- Carries the rotor of a 0.75 kW motor, a gear pinion at the front and a fan at the rear.
- Lengths from the pinion's front face:
  - pinion, 0 to 11, bore 12 mm, keyway 4 mm wide
  - oil seal for 20 mm, 34.5 to 41.5
  - front bearing, bore 20 mm, 46 to 60; it locates the shaft both ways
  - rotor core, bore 28 mm, 90.5 to 185.5, pressed on from the rear
  - rear bearing, bore 20 mm, 198 to 212, free to float in its housing
  - second seal for 20 mm, 215 to 222
  - fan, bore 16 mm with a flat 6.5 mm off the axis, 225 to 243
- A cowl closes the space at 260.
- Peak 10.2 Nm; 0.92 kN sideways on the pinion, 0.23 kN thrust either way; up to 1,500 rpm.
- Oil at the front, dust and damp at the rear. 5,000 a year.

Everything threads on from one end or the other, so the diameters fall away from a 30 mm collar in front of the rotor. That collar stops the rotor on one side and the front bearing on the other. A circlip groove on the far side of the bearing locks it for thrust in both directions.

C45 is strong enough. Under the pinion's keyseat 9.5 mm of steel remains, and 10.2 Nm gives about 61 MPa in a round section of that size. Bending at the 19 mm circlip groove is 0.92 kN x 40.6 mm, or 55 MPa.

The shaft is turned, the keyseat and the fan's flat are milled, and the seats are ground. The rotor seat is 28.03 mm, a press fit without a key. Seal tracks are 19.9 mm, so the bearings slide over them freely, and both are induction hardened to at least 55 HRC against wear by the lips, the rear one because dust gets under its lip.

The part in FreeCAD (millimetres):

```python
"""Motor shaft, along +Z from its front end, 2.5 mm ahead of the pinion's front face; the X stations count that face as 58."""

import math
import FreeCAD as App
import Part
from FreeCAD import Vector

BREAK = 0.5  # chamfer on turned edges

BEARING_BORE, BEARING_WIDTH = 20, 14
SEAL_BORE = 20
CLIP_20_THICK = 1.2
CLIP_20, CLIP_16, CLIP_12 = (19, 1.3), (15.2, 1.1), (11.5, 1.1)  # DIN 471, groove diameter and slot width
KEY_SEAT, KEY_WIDTH, KEY_HEIGHT, KEY_LENGTH, KEY_IN_SHAFT, KEY_X = 12, 4, 4, 10, 2.5, 63.5  # DIN 6885, A with round ends
SNUG = 0.02
K6 = 0.01
TRACK = 0.1
PINION_X, PINION_WIDTH = 58, 11

MOTOR_FACE_X = 95
FLANGE_X, FRAME_X, FRAME_L = MOTOR_FACE_X, 141, 120
REAR_X = FRAME_X + FRAME_L
DRIVE_BEARING_Z = 9
DRIVE_BEARING_X = FLANGE_X + DRIVE_BEARING_Z
REAR_BEARING_Z = -5
REAR_BEARING_X = REAR_X + REAR_BEARING_Z
CORE_X = 148.5
CORE_L = 95
ROTOR_BORE = 28
ROTOR_FIT = 0.03
FAN_X = 283
FAN_BORE = 16
FAN_FLAT = 6.5
FAN_HUB_L = 18
PINION_SEAT_X = PINION_X + PINION_WIDTH

SHAFT_X = 55.5
SHAFT_STEPS = [  # (diameter, x of the far end)
    (KEY_SEAT + SNUG, PINION_SEAT_X),
    (SEAL_BORE - TRACK, DRIVE_BEARING_X - 1),
    (BEARING_BORE + K6, DRIVE_BEARING_X + BEARING_WIDTH),
    (30, CORE_X),
    (ROTOR_BORE + ROTOR_FIT, CORE_X + CORE_L),
    (26, REAR_BEARING_X),
    (BEARING_BORE + K6, REAR_BEARING_X + BEARING_WIDTH + 1),
    (SEAL_BORE - TRACK, FAN_X),
    (FAN_BORE, FAN_X + FAN_HUB_L + 3),
]
SHAFT_LEADS = {PINION_SEAT_X: 1, CORE_X: 0.2, REAR_BEARING_X: 0.2, FAN_X: 1}  # seal lead-ins to DIN 3760
MOTOR_GROOVES = [
    (CLIP_12, PINION_X - CLIP_12[1]),
    (CLIP_20, DRIVE_BEARING_X - CLIP_20_THICK),
    (CLIP_16, FAN_X + FAN_HUB_L),
]


def revolved(points):
    """A solid about Z from (radius, z) points."""
    corners = [Vector(r, 0, z) for r, z in points]
    section = Part.Face(Part.makePolygon(corners + corners[:1]))
    return section.revolve(Vector(0, 0, 0), Vector(0, 0, 1), 360)


def shaft_profile():
    """(radius, z) along a stepped shaft, with a 30 degree lead-in on each free edge."""
    radii = [0] + [d / 2 for d, _ in SHAFT_STEPS] + [0]
    ends = [SHAFT_X] + [x for _, x in SHAFT_STEPS]
    points = []
    for before, r, after, start, end in zip(radii, radii[1:], radii[2:], ends, ends[1:]):
        for x, neighbour, way in ((start, before, 1), (end, after, -1)):
            lead, z = SHAFT_LEADS.get(x, BREAK), x - SHAFT_X
            if 0 < lead < r - neighbour:
                points += [(r - lead, z), (r, z + way * lead * math.sqrt(3))][::way]
            else:
                points.append((r, z))
    return points


def keyway():
    """The round-ended slot for the key, cut from its floor outwards along +X."""
    x, z = KEY_SEAT / 2 - KEY_IN_SHAFT, KEY_X - SHAFT_X
    r = KEY_WIDTH / 2
    low, high = z - KEY_LENGTH / 2, z + KEY_LENGTH / 2
    a, b = Vector(x, -r, low + r), Vector(x, r, low + r)
    c, d = Vector(x, r, high - r), Vector(x, -r, high - r)
    outline = Part.Wire([
        Part.Arc(a, Vector(x, 0, low), b).toShape(),
        Part.LineSegment(b, c).toShape(),
        Part.Arc(c, Vector(x, 0, high), d).toShape(),
        Part.LineSegment(d, a).toShape(),
    ])
    return Part.Face(outline).extrude(Vector(KEY_HEIGHT, 0, 0))


def make_ring(bore, outer, width, z):
    base = Vector(0, 0, z)
    return Part.makeCylinder(outer / 2, width, base).cut(Part.makeCylinder(bore / 2, width, base))


profile = shaft_profile()
shaft = revolved([(0, 0)] + profile + [(0, profile[-1][1])])
shaft = shaft.cut(keyway())
for (groove, slot), x in MOTOR_GROOVES:
    shaft = shaft.cut(make_ring(groove, groove + 4, slot, x - SHAFT_X))

# the flat that drives the fan
flat = Part.makeBox(FAN_BORE, FAN_BORE, 2 * FAN_HUB_L, Vector(FAN_FLAT, -FAN_BORE / 2, FAN_X - SHAFT_X))
shaft = shaft.cut(flat)

result = shaft.removeSplitter()
Part.show(result)
```
